A robot's lifting shaft is flanked by two rods that rise and fall with it. At the bottom one part joins the rods and steadies the turning shaft. Datum: shaft axis, x toward the rods, z = 0 at the rods' lower ends.

- Rods: 20 h6 at (68, ±47), tapped M8, 20 deep, in their ends. They must be held without play.
- Shaft: 25 mm, in a ball bearing 25 x 47 x 12 that lies from z = 0 to 12; inner ring 32 across.
- The shaft is fixed along its axis elsewhere, so the bearing must be able to slide about 1 mm down.
- A collar 44 across turns above, its face at z = 13.
- The gripper needs the shaft free below z = -10, with no screw heads in its way.
- Side load up to 3.1 kN from the gripper, shared with the shaft's upper guide.
- Build rate: 300 a year.

Rods and bearing form a triangle, so the plate is a band drawn round three circles: radius 33 at the shaft, 23 at each rod. It is milled from 6061, with outline and all three seats in one set-up, since their spacing must match the rods.

At 20 thick it runs from z = -8 to 12, between gripper and collar. The bearing's seat is 13 deep for a 12 mm ring and leaves the 1 mm of float; a 41 mm relief goes 1 mm deeper so the inner ring never rubs. There are 9.5 mm of wall round it.

Each rod stands 12 mm deep in a close seat over 8 mm of floor. An M8 countersunk screw pulls it down, flush underneath for the gripper. An M5 set screw from the side then presses the rod against its seat and takes out the last play; these two threads are cut in a jig.

The model, in CadQuery:

```python
"""Tie plate. Here z = 0 is its underside, 8 mm below the rods' lower ends, which are the brief's z = 0."""

from math import acos, atan2, cos, degrees, hypot, radians, sin
import cadquery as cq

CLEAR = {3: 3.4, 4: 4.5, 5: 5.5, 6: 6.6, 8: 9, 10: 11}
COUNTERSINK = {3: 6.9, 4: 9.2, 6: 14, 8: 18.2}
LEAD_IN = 0.5
ROD_D, ROD_X, ROD_Y, ROD_SEAT = 20, 68, 47, 12
TOOL_D = 25
TIE_T = 20
TIE_R = 33
TIE_ROD_R = 23
TIE_FLOAT = 1  # under the tie bearing's outer ring, which slides in its seat
TIE_BEARING = (25, 47, 12)


def polar(r, angle):
    return r * cos(radians(angle)), r * sin(radians(angle))


def pair(x, y):
    return [(x, y), (x, -y)]


def seat(d, depth):
    """A close bore with a lead-in, going down from z = 0."""
    r = d / 2
    return (
        cq.Workplane("XZ")
        .polyline([(0, 0), (r + LEAD_IN, 0), (r, -LEAD_IN), (r, -depth), (0, -depth)])
        .close()
        .revolve(360, (0, 0, 0), (0, 1, 0))
    )


def tie_outline():
    """The outline of a band drawn tight round the bearing boss and the two rod bosses."""
    out = degrees(atan2(ROD_Y, ROD_X) + acos((TIE_R - TIE_ROD_R) / hypot(ROD_X, ROD_Y)))
    x, y = polar(TIE_R, out)
    rod_x, rod_y = polar(TIE_ROD_R, out)
    mid_x, mid_y = polar(TIE_ROD_R, out / 2)
    return (
        cq.Workplane("XY")
        .moveTo(x, y)
        .threePointArc((-TIE_R, 0), (x, -y))
        .lineTo(ROD_X + rod_x, -ROD_Y - rod_y)
        .threePointArc((ROD_X + mid_x, -ROD_Y - mid_y), (ROD_X + TIE_ROD_R, -ROD_Y))
        .lineTo(ROD_X + TIE_ROD_R, ROD_Y)
        .threePointArc((ROD_X + mid_x, ROD_Y + mid_y), (ROD_X + rod_x, ROD_Y + rod_y))
        .close()
    )


RODS = pair(ROD_X, ROD_Y)
TIE_SET_Z, TIE_SET_ANGLE = TIE_T - ROD_SEAT / 2, 40
TIE_SET_D = 5

plate = tie_outline().extrude(TIE_T)

# shaft way, inner ring relief and bearing
plate = plate.faces(">Z").workplane(origin=(0, 0, 0)).hole(TOOL_D + 2)
plate = (
    plate.faces(">Z")
    .workplane(origin=(0, 0, 0))
    .hole(TIE_BEARING[1] - 6, TIE_BEARING[2] + TIE_FLOAT + 1)
)
plate = plate.cut(seat(TIE_BEARING[1], TIE_BEARING[2] + TIE_FLOAT).translate((0, 0, TIE_T)))

# rod seats
for x, y in RODS:
    plate = plate.cut(seat(ROD_D, ROD_SEAT).translate((x, y, TIE_T)))

# rod screws and their heads
plate = (
    plate.faces("<Z")
    .workplane(origin=(0, 0, 0))
    .pushPoints(RODS)
    .cskHole(CLEAR[8], COUNTERSINK[8], 90)
)

# rod set screws
for s in (1, -1):
    x, y = polar(TIE_ROD_R, s * TIE_SET_ANGLE)
    way = (*polar(-1, s * TIE_SET_ANGLE), 0)
    set_screw = (
        cq.Workplane(cq.Plane((ROD_X + x, s * ROD_Y + y, TIE_SET_Z), (0, 0, 1), way))
        .circle(TIE_SET_D / 2)
        .extrude(TIE_ROD_R - ROD_D / 2 + 1)
    )
    plate = plate.cut(set_screw)

result = plate
```
